Below a conveyor's gearmotor, the supply cable has to be joined to the motor's leads: 230 V three-phase, 0.2 A, plus a thermal contact. Your part is the body of the housing for that joint.

- It hangs from a flat 30 mm square neck under the motor. Two M4 threads lie 20 mm apart, square to the motor's axis. Midway between them an 11 mm rubber grommet brings the leads 10 mm down.
- It holds a terminal block 39 x 18 x 14 mm with M3 screws 24 mm apart, and an M4 earth stud.
- The 8.5 mm screened cable arrives level from the conveyor's tail side, through an M16 gland.
- Two flat end plates and a flat lid will be made to suit your outline. The fitter wires it from below.

Touchable metal must be earthed, and no opening may exceed 6 mm. Dry indoor use, 2,000 a year.

With flat plates closing the ends, the body can be a plain channel: 1.5 mm DC01, laser cut and bent four times. At 2,000 a year this needs no press tool.

Earth stud, lead outlet, terminal block and gland follow one another along its 145 mm, so each can be reached from below. The channel is 64 mm wide. Its two lower edges turn in by 12 mm and leave a 40 mm opening, through which the 39 mm block just passes. At 48.5 mm deep, there are 33 mm under the block for the wires.

The lips have six 4.2 mm holes for M3 clinch nuts, 60 mm apart along the box, to hold the lid. A 12 mm hole clears the grommet by 0.5 mm all round, and the 16.2 mm gland hole is in the wall toward the tail.

The box is powder coated after the ends are welded on. The earth point, the gland's seat and the nuts' seats are masked, because paint there would break the earth path.

The model, in CadQuery:

```python
"""Junction box. The origin is the middle of its top's outer face: x runs along the box, the tail lies toward -y, z is up. The neck's middle is at x = -6.5."""

import cadquery as cq

SIDES = (-1, 1)
CLEAR = {3: 3.4, 4: 4.5, 5: 5.5, 6: 6.6, 8: 9}
SHEET, SHEET_R, PANEL_PLAY = 1.5, 1.5, 0.2  # thickness, inside bend radius, and play round the gland
FRAME_X = 81
PLATE_T = 4.5
PLATE_X = FRAME_X + PLATE_T
MOUNT_SPACER_T = 6
MOUNT_X = PLATE_X + MOUNT_SPACER_T
NECK_AT = 68
NECK_SCREW = 10
BOX_L, BOX_W, BOX_H, BOX_LIP = 145, 64, 48.5, 12
BOX_AT_X = -17
BOX_NECK_X = NECK_AT - MOUNT_X - BOX_AT_X
BOX_GLAND, BOX_BLOCK_X, BOX_EARTH_X = (57, -BOX_W / 2, -27), 25, -45
BLOCK_SCREW_Y = 12
LID_SCREWS = [(x, s * 24.5) for x in (-60, 0, 60) for s in SIDES]
LID_NUT_SHANK = (4.2, 0.9)
GLAND_M16 = (16, 19, 25)
GROMMET_D = 11

low = SHEET / 2 - BOX_H
middle = (0, 0, -BOX_H / 2)

# bent sheet, open at both ends and between the lips
inside = (
    cq.Workplane("XY", origin=middle)
    .box(BOX_L, BOX_W - 2 * SHEET, BOX_H - 2 * SHEET)
    .edges("|X")
    .fillet(SHEET_R)
)
opening = cq.Workplane("XY", origin=(0, 0, low)).box(BOX_L, BOX_W - 2 * BOX_LIP, SHEET)
piece = (
    cq.Workplane("XY", origin=middle)
    .box(BOX_L, BOX_W, BOX_H)
    .edges("|X")
    .fillet(SHEET_R + SHEET)
    .cut(inside)
    .cut(opening)
)

# top: neck, terminal block and earth
piece = (
    piece.copyWorkplane(cq.Workplane("XY"))
    .pushPoints([(BOX_NECK_X, 0)])
    .hole(GROMMET_D + 1, SHEET)
    .pushPoints([(BOX_NECK_X, s * NECK_SCREW) for s in SIDES])
    .hole(CLEAR[4], SHEET)
    .pushPoints([(BOX_BLOCK_X, s * BLOCK_SCREW_Y) for s in SIDES])
    .hole(3, SHEET)
    .pushPoints([(BOX_EARTH_X, 0)])
    .hole(4, SHEET)
)

# lips: lid nuts
piece = (
    piece.copyWorkplane(cq.Workplane("XY", origin=(0, 0, -BOX_H)))
    .pushPoints(LID_SCREWS)
    .circle(LID_NUT_SHANK[0] / 2)
    .cutBlind(SHEET)
)

# side: cable gland
piece = (
    piece.copyWorkplane(cq.Workplane("XZ", origin=BOX_GLAND))
    .pushPoints([(0, 0)])
    .hole(GLAND_M16[0] + PANEL_PLAY, SHEET)
)

result = piece
```
